Upper cover of a toy dart blaster. It is lowered over a tray in which the firing parts already lie.

Datum: the bore's axis; y backward from the drum's front, z up.
- Tray: joint at z −7, outline 67 wide from y −35. Wells for 2.6 screws at (±28, 4) and (±28, 28), meeting at z −13.
- Drum: axis at z 25, sweeps a radius of 38, but only 33.5 in front of y 8. It is pushed 2.6 forward, then lifted out.
- A sprung centre, 13 across, reaches it from the front on that axis.
- A switch stands up from the tray to z −5.8, within x 3 to 17.2 and, with its ribs, y −1.8 to 6.6. The drum holds it closed; with the drum out, the motors stay off.
- Darts of 12.7 pass forward along the bore into a barrel 17 across, which leaves at the front.
- The muzzle sits against a nose of tray and cover that runs out to y −40. Its two hooks enter at x ±16.3, from z −6.9 to 6, and grip behind the front wall; a plate on the barrel closes the gap between them.
- Two upright motors at (±17, −17.8), terminals up to z 35.
- Motor carrier: top face at z 7, to be held down at (±26.6, −29.6), where 2.2 screws rise to z 12.5.
- Fingers must not reach the motors.
- 100,000 a year.

Everything is already in the tray, so this cover must go on from above and, as a moulding, also draw that way. The openings for darts (16.6 mm) and for the sprung centre (13.3 mm) are therefore slots that run open downward.

Behind a wall at y −3 lies a trough of 38.5 mm radius, 0.5 mm clear of the drum. The wall leaves 3 mm in front of the drum, enough for its 2.6 mm push. The trough also covers most of the works below; a window in it lets the drum's switch through. With the drum out, a finger fits the dart slot and can touch the motors' flywheels some 7 mm in front of it, so it is that switch which must keep them still.

Two round caps rise to z 37 over the motors' terminals, with a channel for the wires between them. The rest of the hood stays at 33.7. Four 5.3 mm bosses go down into the tray's wells. Two more of 4.4 mm, webbed to the front corners, press on the motor carrier at z 7 and take the long screws, so one pair of screws clamps carrier and cover.

ABS, injection moulded, with 1.5 mm walls and 8 mm blends on the front corners.

The part in CadQuery (millimetres):

```python
"""Module housing."""

import math
import cadquery as cq

WALL = 1.5
RIB = 1.2
SLIGHT = 0.6
BOSS_D = 5.3
PILOT_D = 2.1
SMALL_PILOT_D = 1.8
SPIGOT = 1.5
STEM_D = 3.4
SPRING_L = 13
PITCH_R = 25
TRAY_SEAM = -7
TRAY_X = 33.5
HOUSING_REAR = -3
TRAY_FRONT, CORNER_R, FRONT_SEAM_X = -35, 8, 23.5
TOWER_FACETS = [(TRAY_X, TRAY_FRONT, TRAY_SEAM), (TRAY_X, HOUSING_REAR, TRAY_SEAM), (31.2, -34, 19.5), (31.2, HOUSING_REAR - 0.3, 19.5)]
HOOD_FACETS = [(31, -33.7, 15), (31, HOUSING_REAR - 0.6, 15), (29.3, -32.5, 33.7), (29.3, HOUSING_REAR - 0.9, 33.7)]
HOOD_NOTCH = (6.6, 7.8, -34, -32.1)
RIM_END, RIM_TOP = 54.6, -2.5
RIM_FACETS = [(TRAY_X, -20, TRAY_SEAM), (TRAY_X, RIM_END, TRAY_SEAM), (32.8, -19, RIM_TOP), (32.8, RIM_END - 0.1, RIM_TOP)]
COLLAR_Y, TROUGH_R, TROUGH_END = -40, 38.5, 33
COLLAR_UPPER = [(20.5, COLLAR_Y, TRAY_SEAM), (19.8, COLLAR_Y + 0.3, 9), (9, COLLAR_Y + 0.4, 18.5), (24, -30, TRAY_SEAM), (23, -30.3, 11), (12, -30.4, 19.3)]  # the muzzle's seat
MODULE_SCREWS = [(s * 28, y) for s in (1, -1) for y in (4, 28)]
FLYWHEEL_X = 17
FLYWHEEL_Y = -17.8
CAGE_Z = 7
MOTOR_CAP_D = 19
MOTOR_CAP_Z = 37
CAGE_POSTS = [(26.6, -29.6), (-26.6, -29.6)]
TIE_BOSS_D = 4.4
CRADLE_WINDOW = (2.5, 17.6, -2.8, 7)
LINER_BORE = 14


def sewn(outlines):
    faces = [cq.Face.makeFromWires(cq.Wire.makePolygon([cq.Vector(*p) for p in o], close=True)) for o in outlines]
    return cq.Workplane(obj=cq.Solid.makeSolid(cq.Shell.makeShell(faces)))


def faceted(corners, wall=0, open_below=False, mirrored=True):
    """The convex armour shape over these corners and their mirror image across x; with wall, the room inside it, which may break out through the bottom."""
    spots = sorted({*corners, *((-x, y, z) for x, y, z in corners if mirrored)})
    dot = lambda u, v: u[0] * v[0] + u[1] * v[1] + u[2] * v[2]
    planes = {}
    for a, b, c in ((a, b, c) for a in spots for b in spots if a < b for c in spots if b < c):
        u, v = [q - p for p, q in zip(a, b)], [q - p for p, q in zip(a, c)]
        n = (u[1] * v[2] - u[2] * v[1], u[2] * v[0] - u[0] * v[2], u[0] * v[1] - u[1] * v[0])
        length = math.hypot(*n)
        for size in (length, -length) if length > 1e-6 else ():
            normal = tuple(k / size for k in n)
            if all(dot(normal, p) < dot(normal, a) + 1e-7 for p in spots):
                depth = -2 if wall and open_below and normal[2] < -0.999 else wall
                planes[tuple(round(k, 6) + 0 for k in normal)] = normal, dot(normal, a) - depth
    faces = []
    for normal, reach in planes.values():
        sheet = cq.Plane(origin=cq.Vector(*normal) * reach, normal=cq.Vector(*normal))
        outline = [sheet.toWorldCoords(p).toTuple() for p in ((-600, -600), (600, -600), (600, 600), (-600, 600))]
        for other, limit in planes.values():
            if other is normal:
                continue
            over = [dot(other, p) - limit for p in outline]
            kept = []
            for k, p in enumerate(outline):
                if (over[k - 1] < 0) != (over[k] < 0):
                    kept.append(tuple(i + (j - i) * over[k - 1] / (over[k - 1] - over[k]) for i, j in zip(outline[k - 1], p)))
                if over[k] < 0:
                    kept.append(p)
            outline = kept
        outline = [p for k, p in enumerate(outline) if math.dist(p, outline[k - 1]) > 1e-6]
        if len(outline) > 2:
            faces.append(outline)
    return sewn(faces)


def slab(x0, x1, y0, y1, start, end, draft=SLIGHT):
    """A drafted block: the rectangle lies at start and shrinks toward end; a negative draft lets it grow."""
    by = abs(end - start) * math.tan(math.radians(draft))
    return faceted([(x, y, z) for z, d in ((start, 0), (end, by)) for x in (x0 + d, x1 - d) for y in (y0 + d, y1 - d)], mirrored=False)


def opening(top, bottom, y0, y1, arched=False):
    """A symmetric opening through a wall across y; top and bottom are (half width, z), and an arched one has a half circle over its top."""
    half, z = top
    outline = cq.Workplane("XZ", origin=(0, y1, 0)).moveTo(half, z)
    outline = outline.threePointArc((0, z + half), (-half, z)) if arched else outline.lineTo(-half, z)
    return outline.lineTo(-bottom[0], bottom[1]).lineTo(*bottom).close().extrude(y1 - y0)


def turned(axis, at, profile):
    """A revolve of corners (radius, height) about an upright axis or one along y."""
    plane, origin = ("XY", (at[0], 0, at[1])) if axis == "y" else ("XZ", (at[0], at[1], 0))
    return cq.Workplane(plane, origin=origin).polyline(profile).close().revolve(360, (0, 0, 0), (0, 1, 0))


def peg(axis, at, d, start, end, draft=SLIGHT):
    """A drafted pin or hole: d at start, slimmer toward end; a negative draft lets it grow."""
    return turned(axis, at, [(0, start), (d / 2, start), (d / 2 - abs(end - start) * math.tan(math.radians(draft)), end), (0, end)])


def cored(at, d, start, end, lead=0.3):
    """A deep upright hole with a lead-in at start, drafted for its core pin."""
    foot = d / 2 - (end - start) * math.tan(math.radians(SLIGHT))
    return turned("z", at, [(0, start - 1), (d / 2 + lead, start - 1), (d / 2 + lead, start), (d / 2, start + lead), (foot, end), (0, end)])


def round_nosed(corners, wall, open_below=False):
    """An armour shape of the module, with its two upright front edges blended."""
    return (
        faceted(corners, wall, open_below)
        .edges()
        .filter(lambda e: e.Center().y < -25 and abs(e.tangentAt(0.5).z) > 0.9)
        .fillet(CORNER_R - wall)
    )


def front_seam(corners):
    """The V-groove beside each blend, which leans with the shape's front."""
    (_, y0, z0), _, (_, y1, z1) = corners[:3]
    ends = [(y0 + (y1 - y0) * share, z0 + (z1 - z0) * share) for share in (-0.03, 1.03)]
    groove = faceted([(FRONT_SEAM_X + x, y + depth, z) for y, z in ends for x, depth in ((0, 0.4), (-0.7, -0.1), (0.7, -0.1))], mirrored=False)
    return groove.mirror("YZ", union=True)


def housing_skin(wall=0):
    seat = faceted(COLLAR_UPPER, wall, open_below=True)
    r, top = MOTOR_CAP_D / 2 - wall * 0.85, MOTOR_CAP_Z - wall * 0.9
    cap = [(0, 30), (r + 0.2, 30), (r, top - 1.6 + wall * 0.6), (r - 1, top - 0.5 + wall * 0.2), (r - 1.5, top), (0, top)]
    channel = faceted([(14, -28.3, 28), (14, -20, 28), (13.5, -27.6, 36.2), (13.5, -20.5, 36.2)], wall)  # the motors' wires lie in it
    return (
        round_nosed(TOWER_FACETS, wall, open_below=True)
        .union(round_nosed(HOOD_FACETS, wall))
        .union(faceted(RIM_FACETS, wall, open_below=True))
        .union(seat)
        .union(turned("z", (FLYWHEEL_X, FLYWHEEL_Y), cap))
        .union(turned("z", (-FLYWHEEL_X, FLYWHEEL_Y), cap))
        .union(channel)
    )


MODULE_JOINT = TRAY_SEAM - 6  # the housing's bosses meet the tray's wells here
CENTRE_IN = 2
CENTRE_D = 13
CENTRE_SEAT = -2.9
LINER_SADDLE = -35.6
DART_GATE = 16.6
TAB_X, TAB_Z = 16.3, (TRAY_SEAM + 0.1, 6)  # the muzzle's hooks

lean = 0.3 / (19.5 - TRAY_SEAM)


def behind(y, end):
    outline = [(y + 11 * lean, TRAY_SEAM - 11), (y - 0.3, 19.5), (end + 4, 19.5), (end - 1, TRAY_SEAM - 11)]
    return cq.Workplane("YZ").polyline(outline).close().extrude(45, both=True)


def drum(r):
    return peg("y", (0, PITCH_R), 2 * r, -10, 70, 0)


housing = housing_skin().cut(housing_skin(WALL))
middle = housing_skin(WALL / 2)

# trough under the drum
above = cq.Workplane("XY", origin=(0, 0, -3)).box(400, 400, 200, centered=(True, True, False))
housing = housing.union(drum(TROUGH_R + WALL).intersect(behind(HOUSING_REAR - WALL, TROUGH_END)).cut(above))
for at in MODULE_SCREWS:
    housing = housing.union(peg("z", at, BOSS_D, MODULE_JOINT - SPIGOT, -3.5, -SLIGHT))
housing = housing.cut(drum(TROUGH_R).intersect(behind(HOUSING_REAR, 70)))
for at in MODULE_SCREWS:
    housing = housing.cut(cored(at, PILOT_D, MODULE_JOINT - SPIGOT, MODULE_JOINT + 9.5 - SPIGOT))

web = slab(0, 4, -2, 2, CAGE_Z, 33, -0.5).rotate((0, 0, 0), (0, 0, 1), -50).translate((*CAGE_POSTS[0], 0))  # joins the boss to the corner
post = peg("z", CAGE_POSTS[0], TIE_BOSS_D, CAGE_Z, 33, -0.5).union(web).intersect(middle)
housing = housing.union(post).union(post.mirror("YZ"))
for at in CAGE_POSTS:
    housing = housing.cut(cored(at, SMALL_PILOT_D, CAGE_Z, CAGE_Z + 13))

# keep the drum's centre in its guides
seat, bore = CENTRE_SEAT - SPRING_L, CENTRE_D / 2 + 0.15
housing = housing.union(slab(-0.6, 0.6, seat - 1, HOUSING_REAR - 1.2, PITCH_R + bore, 33, -SLIGHT))
housing = housing.union(slab(-0.6, 0.6, seat - 3, seat - 0.2, PITCH_R + STEM_D / 2 + 0.15, 33, -SLIGHT))

# saddle over the liner
housing = housing.union(slab(-5, 5, LINER_SADDLE, LINER_SADDLE + RIB, -TRAY_SEAM, 20, -0.5).intersect(middle))

wall = (HOUSING_REAR - 3, HOUSING_REAR + 0.4)
notch = slab(*HOOD_NOTCH, 31.3, 35, -SLIGHT)
housing = (
    housing
    # the dart enters here
    .cut(opening((DART_GATE / 2, 0), (DART_GATE / 2 + 0.2, -17), *wall, arched=True))
    .cut(opening((bore, PITCH_R), (bore + 0.25, 3), *wall, arched=True))
    # the trough passes the cone on its way down
    .cut(slab(-bore, bore, HOUSING_REAR, CENTRE_IN + 0.4, -17, -11, 0))
    .cut(slab(*CRADLE_WINDOW, -17, -8, 0))
    .cut(opening((TAB_X + 0.1, TAB_Z[1] + 0.1), (TAB_X + 0.3, TRAY_SEAM - 1), COLLAR_Y - 1, COLLAR_Y + 2.2))
    .cut(peg("y", (0, 0), LINER_BORE + 3.2, COLLAR_Y - 1, LINER_SADDLE + 2, 0))
    .cut(front_seam(TOWER_FACETS))
    .cut(notch)
    .cut(notch.mirror("YZ"))
)

result = housing
```
